- The middle lengthwise member of a vacuum frame that lifts sheets up to 2,500 mm long. Datum: its own middle.
- Above it lies a 10 mm aluminium plate, held by M8 screws at ±140, ±310 and ±485 mm, on a line 20 mm beside the spine's axis.
- Below it cross five bars, 40 mm wide, each held by one M8 on the same line. They stand anywhere between 1,320 mm on one side and 1,270 mm on the other, and are moved by hand between batches.
- Plate and bars are 40 mm apart.
- An end bar with its share of the sheet weighs 75 N on this spine. The cups below have 50 mm of spring.
- Every gram is carried by the wrist. Indoors, oily sheet.
- 120 a year.

Bars that move between batches call for a slot along the whole length, above and below. Stock slotted profile in 6063 has that already, so the only work is a saw cut. A 40 x 40 x 2 steel tube would be at least as stiff in bending and about 1.6 kg lighter on the wrist, at 2.3 kg a metre against the profile's 2.9. But it would need rows of holes, and the bars could then stand only where the holes are.

The 40 mm gap sets the height. I take the 80 x 40 section, whose slots lie 20 mm either side of its axis, where the screws are. Its upper and lower skins with their slot lips alone give about 1.1e5 mm4. From the last plate screw to an end bar is 835 mm, so 75 N bends it by less than 2 mm, which the sprung cups don't notice.

The length is 2,700 mm: the outermost bar's edge lies 1,340 mm out and gets 10 mm of profile beyond it.

The model, in build123d:

```python
"""Middle spine, drawn on end: z runs along it, x across it, and y is up when it is built in. The origin is its middle."""

import math
from build123d import *

CORE = {4: 3.3, 5: 4.2, 6: 5, 8: 6.8, 10: 8.5, 12: 10.2, 16: 14}
SLOT_W, SLOT_LIP, SLOT_DEEP = 8.2, 4.5, 12.2
SLOT_LEDGE, SLOT_ROOM, SLOT_FLOOR = 7, 12, 5.8  # half widths
GRID, SKIN, PROFILE_R, NODE, RIB = 40, 2, 3, 12.4, 2.5
SPINE_L = 2700
TABLE_PROFILE = 80


def row(count, pitch, y=0, x=0):
    return [(x + (k - (count - 1) / 2) * pitch, y) for k in range(count)]


def outline_of(points, plane=Plane.XY):
    with BuildSketch() as outline:
        with BuildLine():
            Polyline(*points, close=True)
        make_face()
    return plane * outline.sketch


def mirrored(half):
    return [*half, *((-x, y) for x, y in reversed(half))]


def slot_shape(deep):
    knee = deep - SLOT_ROOM + SLOT_FLOOR
    return outline_of(mirrored([(SLOT_W / 2, 0), (SLOT_W / 2, -SLOT_LIP), (SLOT_LEDGE, -SLOT_LIP), (SLOT_LEDGE, -SKIN), (SLOT_ROOM, -SKIN), (SLOT_ROOM, -knee), (SLOT_FLOOR, -deep)]))


def slot_lining(deep, wall):
    knee, mitre = deep - SLOT_ROOM + SLOT_FLOOR, 0.4 * wall
    return outline_of(mirrored([(SLOT_ROOM + wall, 0), (SLOT_ROOM + wall, -knee - mitre), (SLOT_FLOOR + mitre, -deep - wall)]))


def slot_places(face, turn, offsets):
    return [Rot(0, 0, turn) * Pos(u, face) for u in offsets]


def profile_section(w, h):
    """A light slot 8 profile on the 40 mm grid; the square 80 has a middle port for an M12 foot."""
    across, along = ([u for u, _ in row(size // GRID, GRID)] for size in (w, h))
    slots = [s for turn in (0, 180) for s in slot_places(h / 2, turn, across) + slot_places(w / 2, turn + 90, along)]
    nodes = [(x, y) for x in across for y in along]
    with BuildSketch() as section:
        RectangleRounded(w, h, PROFILE_R)
        Rectangle(w - 2 * SKIN, h - 2 * SKIN, mode=Mode.SUBTRACT)
        with Locations(*slots):
            add(slot_lining(SLOT_DEEP, SKIN))
        with Locations(*nodes):
            Rectangle(NODE, NODE)
        if w == h == TABLE_PROFILE:
            for turn in (45, -45):
                Rectangle(GRID * math.sqrt(2), RIB, rotation=turn)
            Circle(CORE[12] / 2 + 2 * SKIN)
            Circle(CORE[12] / 2, mode=Mode.SUBTRACT)
        elif h > GRID:
            with Locations(*[(x, 0) for x in across]):
                Rectangle(RIB, GRID)
        with Locations(*slots):
            add(slot_shape(SLOT_DEEP), mode=Mode.SUBTRACT)
        with Locations(*nodes):
            Circle(CORE[8] / 2, mode=Mode.SUBTRACT)
    return section.sketch


w = 2 * GRID
h = GRID
length = SPINE_L

with BuildPart() as bar:
    extrude(profile_section(w, h), length / 2, both=True)

result = bar.part
```
